Foot of a small robot arm. Datum: centre of the underside, z up, x toward the cable socket.
- Carries 19 kg on floor, wall or ceiling: 135 N·m bending at the foot, 107 N·m twist.
- Plate below: four M6 on Ø126 at 45°; two 6 mm pins at x 10, y ±63.
- First joint above: disc Ø92.9, 5 thick, its face at z 86. It has keyholes for ten M4x12 bolts on Ø81, every 30° except 0° and 180°, and a slot for a 4 mm key at 0°. The joint's seal starts at z 90 on Ø98.
- Socket: 34 mm square flange at x 61, z 24; body Ø21.6, 15 deep; four M3 on a 26 mm square.
- Wires rise along the axis; an M4 earth screw is needed inside.
- Closed below by a 1.5 mm plate, Ø115.4, with six M3 on Ø108 and a foam seal, Ø102, squeezed to 2 mm.
- IP54. 1,000 a year.

A hollow, flared body with seats on three sides suits a casting, and 1,000 a year pays for a permanent mould. I take A356, gravity die cast with the foot up, so that risers feed its thick ring, then machined and powder coated black. The machined faces, the holes and the web round the earth screw are masked from the powder: the disc has only about 0.1 mm of play in its recess, and the earth lug needs bare metal.

The outside narrows from Ø140 to Ø98. Four drafted pockets give the M6 heads a floor at 10.2 mm. Spread over two bolts 89 mm from the far pair, 135 N·m pulls 135 / (2 × 0.089) = 760 N on each, far below an M6's preload.

The web under the joint is 12 mm thick. The M4 holes stay blind in it with 1.6 mm left below the drill's point. A 4 mm recess centres the disc, and a 2 mm deep pocket takes half the key.

One pin gets a round hole, the other a 7 mm slot, so the pins' spacing can vary. The cover sits 4 mm deep on metal, with the foam in a further 2 mm step inside its screws.

The part in CadQuery (millimetres):

```python
"""Base."""

import math
import cadquery as cq

SHOULDER_HEIGHT = 157
J1_ZERO = 180  # from the socket
BOND = 0.02  # round bearings, hubs, encoder rings and keys, which slide into place and are bonded there
EDGE = 0.3  # lead-in on small and thin pieces
DRAFT = 2
PITCH = {2: 0.4, 2.5: 0.45, 3: 0.5, 4: 0.7, 6: 1, 8: 0.5, 10: 0.75, 26: 1.5}  # from M8 up they are fine threads
CLEARANCE = {2: 2.2, 2.5: 2.9, 3: 3.4, 4: 4.5, 6: 6.6}
GASKET_GAP = 2
BOLT_ANGLES = [a for a in range(0, 360, 30) if a % 180]
KEY_ANGLE = 180  # one key, so that a coupling closes in one position only


class Module:
    """One size of joint. Round sizes are diameters; places are along the module's axes."""

    def __init__(self, barrel, end, gap, pilot, recess, bolt):
        self.barrel = barrel
        self.end = end  # the housing's output end
        self.gap = gap  # the black seam beyond it
        self.pilot = pilot
        self.recess = recess
        self.bolt = bolt  # thread, length, circle, keyhole

    neck = property(lambda m: m.barrel - 2)
    disc = property(lambda m: m.recess + 1)
    seam = property(lambda m: m.end - m.gap)
    bolt_tap = property(lambda m: m.bolt[1] - m.disc + 2 * PITCH[m.bolt[0]])
    key = property(lambda m: m.bolt[0])


SHOULDER = Module(barrel=100, end=-57.5, gap=9.5, pilot=93, recess=4, bolt=(4, 12, 81, 8.5))
BASE_D, BASE_H, BASE_SKIRT, BASE_NECK = 140, SHOULDER_HEIGHT + SHOULDER.seam, 19.5, 80
FOOT_CIRCLE, FOOT_ANGLES, FOOT_T = 126, (45, 135, 225, 315), 10.2
FOOT_POCKET_R, FOOT_POCKET_W = 55, (18, 27)
DOWEL_D, DOWEL_DEPTH, DOWEL_X, DOWEL_SLOT = 6, 7, 10, 7
BASE_ROOM, BASE_WEB, BASE_EYE = (94, 86), 74, 50
BASE_GASKET_D = 102
COVER_D = 116
COVER_SINK = 4
COVER_CIRCLE = 108
COVER_ANGLES = range(30, 360, 60)
COVER_TAP = 7.5
SOCKET_X = 61
SOCKET_Z = 24
SOCKET_W = 34
SOCKET_D = 22
SOCKET_HOLES = 26
SOCKET_TAP = 6
EARTH_X = 32


def polar(r, angle):
    return r * math.cos(math.radians(angle)), r * math.sin(math.radians(angle))


def on_circle(d, angles, z=0):
    return [(*polar(d / 2, a), z) for a in angles]


def drafted(d, length, angle=DRAFT):
    """The diameter that d has grown to after that length."""
    return d + 2 * length * math.tan(math.radians(angle))


def turned(*corners):
    """A round piece from the corners (diameter, z) of its half section. A third number is a radius."""
    section = cq.Sketch().polygon([(c[0] / 2, c[1]) for c in (*corners, corners[0])])
    for d, z, radius in (c for c in corners if len(c) == 3):
        corner = cq.selectors.NearestToPointSelector((d / 2, z, 0))
        section = section.reset().vertices(corner).fillet(radius)
    return cq.Workplane("XZ").placeSketch(section.reset()).revolve(360, (0, 0, 0), (0, 1, 0))


def copies(tool, points):
    """The tool at each of the points."""
    return cq.Workplane("XY").pushPoints(points).eachpoint(lambda loc: tool.val().moved(loc))


def blind_hole(d, depth, tapped=True):
    """A hole down from z = 0 that ends in the drill's point. The drill goes two pitches past a thread, 1 mm past a reamer."""
    core, end = (d - PITCH[d], depth + 2 * PITCH[d]) if tapped else (d - 0.2, depth + 1)
    return turned((0, 0), (d, 0), (d, -depth), (core, -depth), (core, -end),
                  (0, -end - core / 2 * math.tan(math.radians(20))))


def key_way(m, angle=KEY_ANGLE):
    """The seat of a round-ended parallel key, DIN 6885 A, which lies across the bolt circle where there is no bolt."""
    return (
        cq.Workplane("XY")
        .center(*polar(m.bolt[2] / 2, angle))
        .slot2D(2 * m.key + 0.2, m.key + BOND, angle)
        .extrude(-m.key / 2)
    )


def coupling_seat(m):
    """The recess, tapped holes and key pocket that take a keyhole flange. The mating face is z = 0."""
    return (
        turned((0, 0), (m.pilot, 0), (m.pilot, m.recess - EDGE), (m.pilot + 4 * EDGE, m.recess + EDGE),
               (0, m.recess + EDGE))
        .union(copies(blind_hole(m.bolt[0], m.bolt_tap), on_circle(m.bolt[2], BOLT_ANGLES)))
        .union(key_way(m))
    )


def socket_holes():
    return [(SOCKET_X, y * SOCKET_HOLES / 2, SOCKET_Z + z * SOCKET_HOLES / 2) for y, z in ((-1, -1), (1, -1), (1, 1), (-1, 1))]


def base_pocket(outline, z):
    """A drafted pocket, with a rounded floor at z, that runs out upward through the flare."""
    return (
        cq.Workplane("XY", origin=(0, 0, z))
        .placeSketch(outline)
        .extrude(BASE_H, taper=-1)
        .edges("<Z")
        .fillet(1.5)
    )


def cut_rounded(body, pocket, radius):
    """Cut the pocket and round its mouth, where its walls meet the outside of the body."""
    walls = [shape.val().Shells()[0] for shape in (body, pocket)]

    def at_mouth(edge):
        middle = cq.Vertex.makeVertex(*edge.positionAt(0.5).toTuple())
        return all(middle.distance(wall) < 0.005 for wall in walls)

    return body.cut(pocket).edges().filter(at_mouth).fillet(radius)


def base_skin():
    """The flared outside with its bolt pockets and the socket's seat."""
    back, mouth = FOOT_POCKET_W
    r = FOOT_POCKET_R
    bolt_pocket = (
        cq.Sketch()
        .polygon([(r, -back / 2), (r + 20, -mouth / 2), (r + 20, mouth / 2), (r, back / 2), (r, -back / 2)])
        .vertices()
        .fillet(4)
        .reset()
    )
    socket_pocket = (
        cq.Sketch()
        .push([(SOCKET_X + 11.6, 0)])
        .rect(20, SOCKET_W + 6)
        .reset()
        .vertices()
        .fillet(2)
        .reset()
    )
    skin = turned((0, 0), (BASE_D, 0), (drafted(BASE_D, -BASE_SKIRT, 1), BASE_SKIRT, 20),
                  (drafted(SHOULDER.neck, BASE_H - BASE_NECK, 1), BASE_NECK, 30),
                  (SHOULDER.neck, BASE_H), (0, BASE_H))
    foot_pocket = base_pocket(bolt_pocket, FOOT_T)
    for angle in FOOT_ANGLES:
        skin = cut_rounded(skin, foot_pocket.rotate((0, 0, 0), (0, 0, 1), angle), 2)
    return skin.cut(base_pocket(socket_pocket, SOCKET_Z - SOCKET_W / 2 - 1))


def base_room():
    return turned((0, 0), (BASE_ROOM[0], 0), (BASE_ROOM[1], BASE_WEB, 4), (BASE_EYE, BASE_WEB, 2),
                  (drafted(BASE_EYE, BASE_WEB - BASE_H), BASE_H), (0, BASE_H))


def socket_seat():
    return (
        cq.Workplane("YZ", origin=(SOCKET_X, 0, SOCKET_Z))
        .rect(SOCKET_W + 1, SOCKET_W + 1)
        .extrude(15)
        .edges("|X")
        .fillet(4.5)
    )


base = base_skin().cut(base_room())
base = base.cut(
    coupling_seat(SHOULDER)
    .rotate((0, 0, 0), (0, 0, 1), J1_ZERO)
    .translate((0, 0, BASE_H - SHOULDER.recess))
)
base = base.cut(
    cq.Workplane("XY").pushPoints(on_circle(FOOT_CIRCLE, FOOT_ANGLES)).circle(CLEARANCE[6] / 2).extrude(FOOT_T)
)

# Locating hole and slot, the cover's recess, the earth screw and the socket
base = base.cut(
    blind_hole(DOWEL_D, DOWEL_DEPTH, tapped=False)
    .rotate((0, 0, 0), (1, 0, 0), 180)
    .translate((DOWEL_X, FOOT_CIRCLE / 2, 0))
)
base = base.cut(
    cq.Workplane("XY").center(DOWEL_X, -FOOT_CIRCLE / 2).slot2D(DOWEL_SLOT, DOWEL_D, 90).extrude(DOWEL_DEPTH)
)
base = base.cut(cq.Workplane("XY").circle(COVER_D / 2).extrude(COVER_SINK))
base = base.cut(cq.Workplane("XY").circle(BASE_GASKET_D / 2).extrude(COVER_SINK + GASKET_GAP))
cover_hole = blind_hole(3, COVER_TAP).rotate((0, 0, 0), (1, 0, 0), 180)
base = base.cut(copies(cover_hole, on_circle(COVER_CIRCLE, COVER_ANGLES, COVER_SINK)))
base = base.cut(cq.Workplane("XY", origin=(EARTH_X, 0, BASE_WEB)).circle(4 / 2).extrude(BASE_H))
base = base.cut(socket_seat())
base = base.cut(cq.Workplane("YZ", origin=(0, 0, SOCKET_Z)).circle(SOCKET_D / 2).extrude(BASE_D))
socket_hole = blind_hole(3, SOCKET_TAP).rotate((0, 0, 0), (0, 1, 0), 90)
base = base.cut(copies(socket_hole, socket_holes()))

result = base
```
